This board carries and connects a furnace firing card's parts, 1,000 a year, in cabinet air at 0 to 55 °C. Seen from the parts' side, with x toward the command end, four 3.5 mm screws on spacers stand at x ±71.12, y ±22.86. A gate header has five 1.5 mm pins at x −50.8, 6.35 mm apart about y 0, and two 3.5 mm screws at x −53.4, y ±20; its plug pushes with 40 N along x, and fingers need 20 mm of open width from x −66 outward. A command header has 1.1 mm pins at x 66, y −12.7 and −7.62, and reaches x 76. An isolator with pin rows 7.62 mm apart must keep line and command 5.5 mm apart. Other parts have leads up to 0.8 mm, soldered at 250 °C; spare area takes later analogue parts. Cards repeat every 62 mm.

The board must insulate, survive soldering and hold two headers, so I use 1.6 mm FR4, drilled, plated and routed from a panel. The outline is 152.4 x 55.88 mm: 5.08 mm beyond the corner screws' centres, just past the command header and 6.1 mm short of the next card.

The finger opening is a notch 26.6 mm wide and 12.7 mm deep. It starts at x −63.5 and leaves 7.7 mm of board beside each corner hole. Its R1.6 corners suit a router.

All six screw holes are 3.8 mm. If the gate header's clamp slips, each of its screws bears on the board with 20 / (3.5 × 1.6) = 3.6 MPa, low for this laminate.

Header holes are 0.3 mm over their pins, 1.8 and 1.4 mm, and 0.8 mm leads get 1.1 mm. With 1.6 mm lands the isolator's rows stay 6.02 mm apart. The analogue sites bring the small holes to 200.

CAD program (build123d, mm):

```python
"""Board."""

from collections import namedtuple
from build123d import *

GRID = 2.54
LENGTH, WIDTH, THICK = 60 * GRID, 22 * GRID, 1.6
NOTCH_DEPTH, NOTCH_WIDTH, NOTCH_R = 12.7, 26.6, 1.6  # room for the gate plug
MOUNT_X = LENGTH - 4 * GRID
MOUNT_Y = WIDTH - 4 * GRID
SCREW_HOLE = 3.8  # clears 6-32 UNC, at the corners and at the gate header
GATE_X, GATE_PITCH, GATE_WAYS = -50.8, 6.35, 5
EAR_X = -2.6
EAR_SPAN = 40
COMMAND_X, COMMAND_PITCH, COMMAND_WAYS = 66, 2 * GRID, 2
BOX_X, BOX_Y, BOX_PITCH = -38.2, 11, 27.5
DISC_X = -25.4
DISC_Y = 4.4
DISC_PITCH = 3 * GRID
LEG_X = 1.3
Resistor = namedtuple("Resistor", "d length height steps")
SNUBBER_RESISTOR, INPUT_RESISTOR = Resistor(3.9, 11.5, 3, 8), Resistor(3.6, 10.5, 2.1, 7)
FINE, SMALL, LAMP_LAND, MEDIUM = (0.7, 1.4), (0.8, 1.6), (0.95, 1.6), (1.1, 1.8)
POWER, LARGE, HEAVY = (1.1, 2.4), (1.4, 2.4), (1.8, 2.4)


def along(x, y, steps, count=2):
    """Holes in a row along x, so many grid steps apart."""
    return [(x + k * steps * GRID, y) for k in range(count)]


def across(x, y, steps, count=2):
    """Holes in a row along y, so many grid steps apart."""
    return [(x, y + k * steps * GRID) for k in range(count)]


def dip_along(x, y, count):
    """A dual-in-line site with its rows along x, from pin 1."""
    return along(x, y, -1, count) + along(x, y - 3 * GRID, -1, count)[::-1]


def dip_across(x, y, count, way=1):
    """A dual-in-line site with its rows along y, from pin 1."""
    return across(x, y, way, count) + across(x - way * 3 * GRID, y, way, count)[::-1]


def trimmer(x, y):
    """A small round trimmer's site, about its wiper."""
    return [(x - GRID / 2, y + GRID / 2), (x, y), (x + GRID / 2, y + GRID / 2)]


SCREWS = [(GATE_X + EAR_X, side * EAR_SPAN / 2) for side in (-1, 1)]
MOUNTS = [(i * MOUNT_X / 2, j * MOUNT_Y / 2) for i in (-1, 1) for j in (-1, 1)]
COMMAND_SITE = [(COMMAND_X, (k - 2.5) * COMMAND_PITCH) for k in range(6)]
OPTO_SITE = dip_across(-11.5, -9.6, 4)
LINK_SITE = along(1.9, -6.3, -1, 3) + along(1.9, -2, -1, 3)
VIA = (59.9, -24.9)
FITTED = {
    "J1": (LARGE, COMMAND_SITE[:COMMAND_WAYS]),
    "J2": (HEAVY, [(GATE_X, (k - GATE_WAYS // 2) * GATE_PITCH) for k in range(GATE_WAYS)]),
    "U1": (SMALL, OPTO_SITE[1:-1]),
    "JP1": (MEDIUM, LINK_SITE[:2]),
    "RV1": (POWER, [(DISC_X + side * LEG_X, DISC_Y + side * DISC_PITCH / 2) for side in (-1, 1)]),
    "C1": (POWER, [(BOX_X, BOX_Y + side * BOX_PITCH / 2) for side in (-1, 1)]),
    "C2": (SMALL, along(-27.4, -15.9, 1)),
    "C3": (SMALL, along(-22.9, 17.1, 1)),
    "R1": (POWER, along(-44.5, -10.2, SNUBBER_RESISTOR.steps)),
    "R2": (SMALL, along(-31.1, -25.4, 4)),
    "R3": (SMALL, along(-35, -22.3, 4)),
    "R4": (SMALL, along(-30.5, 24.2, 4)),
    "R5": (MEDIUM, along(-14.6, -15.9, INPUT_RESISTOR.steps)),
    "R6": (SMALL, along(-7, -20.9, 4)),
    "D1": (MEDIUM, along(-24.8, -19.1, -4)),
    "D2": (MEDIUM, along(-20.4, 20.3, -4)),
    "D3": (LAMP_LAND, across(-4.4, -23.6, -1)),
    "D4": (MEDIUM, across(58.6, -6.4, -4)),  # blocks a reversed command; it lies behind the command header
}
EMPTY = {
    # the rest of the command, optocoupler and link sites; the return link
    "E1": (LARGE, COMMAND_SITE[COMMAND_WAYS:]), "E2": (SMALL, [OPTO_SITE[0], OPTO_SITE[-1]]),
    "E3": (MEDIUM, LINK_SITE[2:]), "E4": (MEDIUM, across(-8.2, -4.5, 1)),
    # the pulse-width controller, the quad amplifier, two percent-power switches with their ladders, the bridge
    "E5": (SMALL, dip_along(17.2, 15.2, 7)), "E6": (SMALL, dip_along(47.8, 0.5, 7)),
    "E7": (SMALL, dip_across(15.9, -23, 3)), "E8": (SMALL, dip_across(26.1, -23, 3)),
    "E9": (SMALL, along(8.3, -10.9, 1, 4) + along(8.3, -0.7, 1, 4)),
    "E10": (SMALL, along(19.2, -10.9, 1, 4) + along(19.2, -0.7, 1, 4)),
    "E11": (SMALL, dip_across(57.9, 24.7, 3, -1)),
    # links for supply, input and range
    "E12": (MEDIUM, across(61.1, 12.7, -1, 3)), "E13": (MEDIUM, across(59.1, -3.2, 1, 3)),
    "E14": (MEDIUM, along(42.7, -22.3, 1)), "E15": (MEDIUM, along(42.7, -19.2, 1)),
    "E16": (MEDIUM, along(42.7, -16, 1)), "E17": (MEDIUM, along(25.4, 5.7, 1)),
    # trimmers
    "E18": (POWER, [(38.2, 19.7), (35.6, 22.2), (38.2, 24.7)]), "E19": (FINE, trimmer(28.7, 19)),
    "E20": (FINE, trimmer(31.9, -12.2)), "E21": (FINE, trimmer(36.9, -14.1)),
    # resistors and capacitors
    "E22": (SMALL, along(9.6, 3.1, 5)), "E23": (SMALL, across(22.3, 5.6, 5)), "E24": (SMALL, across(29.3, -7.1, 4)),
    "E25": (SMALL, along(24.9, 8.2, 4)), "E26": (SMALL, along(24.9, 13.8, 4)), "E27": (SMALL, along(9.6, 20.8, 4)),
    "E28": (SMALL, along(9.6, 24.7, 4)), "E29": (SMALL, along(22.3, 24.7, 4)), "E30": (SMALL, across(31.9, -25.5, 4)),
    "E31": (SMALL, along(36.3, -25.5, 4)), "E32": (SMALL, across(49.7, -25.5, 5)), "E33": (SMALL, across(52.3, -22.9, 4)),
    "E34": (SMALL, across(54.8, -22.9, 4)), "E35": (SMALL, along(45.2, -9, 4)), "E36": (SMALL, across(51, -5.8, 4)),
    "E37": (SMALL, across(53.5, -5.8, 4)), "E38": (SMALL, across(56, -6.4, 4)),
    "E40": (SMALL, across(61.1, -13.5, 2)), "E41": (SMALL, along(37.6, 4.4, 4)), "E42": (SMALL, along(42, 7.5, 4)),
    "E43": (SMALL, along(35.7, 10.7, 4)), "E44": (SMALL, along(50.9, 10.1, 2)), "E45": (SMALL, along(47.1, 14, 4)),
    "E46": (SMALL, along(47.1, 21.5, 2)), "E47": (SMALL, across(-3.2, 7.5, 2)), "E48": (SMALL, along(-5.7, 17.7, 2)),
    "E49": (SMALL, along(-7.6, 21.4, 4)), "E50": (SMALL, across(5.8, 18.3, 2)),
}
SITES = FITTED | EMPTY

with BuildPart() as board:
    with BuildSketch():
        Rectangle(LENGTH, WIDTH)
        with Locations((-LENGTH / 2, 0)):
            RectangleRounded(2 * NOTCH_DEPTH, NOTCH_WIDTH, NOTCH_R, mode=Mode.SUBTRACT)
    extrude(amount=THICK)
    with Locations(*MOUNTS, *SCREWS):
        Hole(SCREW_HOLE / 2)
    for land in (FINE, SMALL, LAMP_LAND, MEDIUM, POWER, LARGE, HEAVY):
        with Locations(*[hole for kind, holes in SITES.values() if kind == land for hole in holes]):
            Hole(land[0] / 2)
    with Locations(VIA):
        Hole(FINE[0] / 2)

result = board.part
```
